This flap is the non-return valve of a pool vacuum: suction lifts it to let dirty water in, and it must fall shut and hold the dirt when the machine is hooked out. It lies on a level slot of 25 × 110 mm that opens upward, with a flat land 2.4 mm wide around it. With the slot's centre as datum and x across it, two collars stand at x = 25, y = ±40. They are 6.2 mm thick and rise 1.6 mm above the land, and a screw with a 12 mm flange seats on each. The edge toward −x must open by up to 60° on a flow of 55 L/min. Lifted out, it bears about 50 mm of water, 0.5 kPa. Chlorinated water, sand and leaves pass it all season. Yearly need: 60,000.

A strip that is its own hinge has no pin for sand to jam, so I use silicone sheet. The shape is flat throughout, and a rule die cuts it without a mould.

The flap is 30 × 115 mm and covers the land all round. Two tabs, 13 mm wide, reach to the collars with 6.4 mm holes. Their roots are rounded by 2 mm, since a tear would start there at each opening.

The sheet is 2 mm thick. The collars are 1.6 mm high, so the screw flanges squeeze the tabs by 0.4 mm and stop on plastic, not on rubber.

Shut, the flap spans 25 mm under 0.5 kPa. With silicone of Shore A 60 (about 3.6 MPa) it sags 5 × 0.0005 × 25⁴/(384 × 3.6 × 0.67) = 1 mm, and its edges stay on the land. A softer grade would sag about twice as far.

The model, in CadQuery:

```python
"""Inlet flap. Lies on its inlet; suction lifts the free edge, toward -x"""

import cadquery as cq

INLET_X = 50
INLET_W = 25
INLET_L = 110
FLAP_T = 2
FLAP_LAP = 2.5
FLAP_SCREW = (75, 40)
FLAP_TAB = 13
FLAP_COLLAR = 6.2


def both_sides(places):
    return [(x, side * y) for x, y in places for side in (1, -1)]


root = FLAP_SCREW[0] - INLET_X
tabs = (
    cq.Workplane("XY")
    .pushPoints(both_sides([(root - 6, FLAP_SCREW[1])]))
    .slot2D(12 + FLAP_TAB, FLAP_TAB)
    .extrude(FLAP_T)
)
flap = (
    cq.Workplane("XY")
    .rect(INLET_W + 2 * FLAP_LAP, INLET_L + 2 * FLAP_LAP)
    .extrude(FLAP_T)
    .edges("|Z")
    .fillet(4 + FLAP_LAP)
    .union(tabs)
)
flap = (
    flap.edges("|Z")
    .filter(
        lambda e: abs(e.Center().x - INLET_W / 2 - FLAP_LAP) < 0.01
        and abs(abs(e.Center().y) - FLAP_SCREW[1]) < FLAP_TAB / 2 + 0.5
    )
    .fillet(2)
    .faces(">Z")
    .workplane(origin=(0, 0, 0))
    .pushPoints(both_sides([(root, FLAP_SCREW[1])]))
    .hole(FLAP_COLLAR + 2 * 0.1)
)

result = flap
```
